Please design the rim segment for the outer layer of a trolley's spoked wheel. Three segments make a full ring. A second ring of three is glued flat against it, with its joints turned 15 degrees.

Datum: the wheel's centre, z = 0 on the plane between the two rings, angles from the middle of the segment. Its neighbours meet it at ±60 degrees. The tread runs on the floor at a radius of 178 mm.

Spokes lie in the z = 0 plane at ±30 degrees, half in each ring. Their shoulders bear at a radius of 123 mm; beyond that, tenons of 9.9 mm diameter reach to 143 mm. The spokes are already glued into the hub when the rings close over them.

The wheel takes 100 N down and 100 N sideways at the tread, indoors on hard floors. Traditional look. 3,000 segments a year.

Because the spokes are already fixed, the segment has to come on from the side. Half of each spoke's seat is therefore cut into the flat glue face, and the second ring supplies the other half.

I rout it from oak with the grain along the chord. It is 11 mm thick and 55 mm wide, from 123 to 178 mm radius. At a joint one ring has to carry the load alone: 100 N over the 150 mm between spokes gives at most 3,750 N mm, or 3,750/5,546 = 0.7 MPa downward and 3,750/1,109 = 3.4 MPa sideways. That low stress matters because the grain runs well across the rim near the ends.

The seats are 10 mm across with ball ends, and 6 mm of wood remains behind them. They leave 1 mm beyond the tenon before the ball starts. The tread's edge has a 6 mm radius, the inner edge 3 mm. The tread is trued once the wheel is glued.

The model, in FreeCAD:

```python
"""Felloe."""

import math

import FreeCAD as App
import Part
from FreeCAD import Vector

GLUE_ROOM = 1  # beyond the end of a spoke's tenon, so that it doesn't hold its joint open
WHEEL_R, RIM_W, RIM_T, TREAD_EDGE, RIM_EDGE = 178, 55, 22, 6, 3
RIM_R = WHEEL_R - RIM_W
SPOKES, FELLOES = 6, 3
SPOKE_ANGLES = [(i + 0.5) * 360 / SPOKES for i in range(SPOKES)]
FELLOE_HALF = 180 / FELLOES
FELLOE_T = RIM_T / 2
SPOKE_SEAT = 10
RIM_TENON = 20

ORIGIN = Vector(0, 0, 0)
X_AXIS, Y_AXIS, Z_AXIS = Vector(1, 0, 0), Vector(0, 1, 0), Vector(0, 0, 1)


def seat_angles(lap):
    return [lap + s * SPOKE_ANGLES[0] for s in (-1, 1)]


def rounding(center, radius, side):
    """Quarter arc in the XZ plane, from the side (1 outer, -1 inner) to the top."""
    d = radius * math.sqrt(0.5)
    return Part.Arc(
        center + X_AXIS * (side * radius),
        center + Vector(side * d, 0, d),
        center + Z_AXIS * radius,
    )


lap = 0

tread_center = Vector(WHEEL_R - TREAD_EDGE, 0, FELLOE_T - TREAD_EDGE)
rim_center = Vector(RIM_R + RIM_EDGE, 0, FELLOE_T - RIM_EDGE)
profile = [
    Part.LineSegment(Vector(RIM_R, 0, 0), Vector(WHEEL_R, 0, 0)),
    Part.LineSegment(Vector(WHEEL_R, 0, 0), Vector(WHEEL_R, 0, FELLOE_T - TREAD_EDGE)),
    rounding(tread_center, TREAD_EDGE, 1),
    Part.LineSegment(
        Vector(WHEEL_R - TREAD_EDGE, 0, FELLOE_T), Vector(RIM_R + RIM_EDGE, 0, FELLOE_T)
    ),
    rounding(rim_center, RIM_EDGE, -1),
    Part.LineSegment(Vector(RIM_R, 0, FELLOE_T - RIM_EDGE), Vector(RIM_R, 0, 0)),
]
wire = Part.Wire([g.toShape() for g in profile])
felloe = (
    Part.Face(wire)
    .revolve(ORIGIN, Z_AXIS, 2 * FELLOE_HALF)
    .rotated(ORIGIN, Z_AXIS, -FELLOE_HALF)
)

# upright round-ended peg, then laid along X
seat_r = RIM_R + RIM_TENON + GLUE_ROOM
seat = Part.makeCylinder(SPOKE_SEAT / 2, RIM_W, Vector(0, 0, seat_r - RIM_W))
seat_end = Part.makeSphere(SPOKE_SEAT / 2, Vector(0, 0, seat_r), Z_AXIS, 0, 90, 360)
seat = seat.fuse(seat_end).rotated(ORIGIN, Y_AXIS, 90)
for a in seat_angles(lap):
    felloe = felloe.cut(seat.rotated(ORIGIN, Z_AXIS, a))

result = felloe
Part.show(result)
```
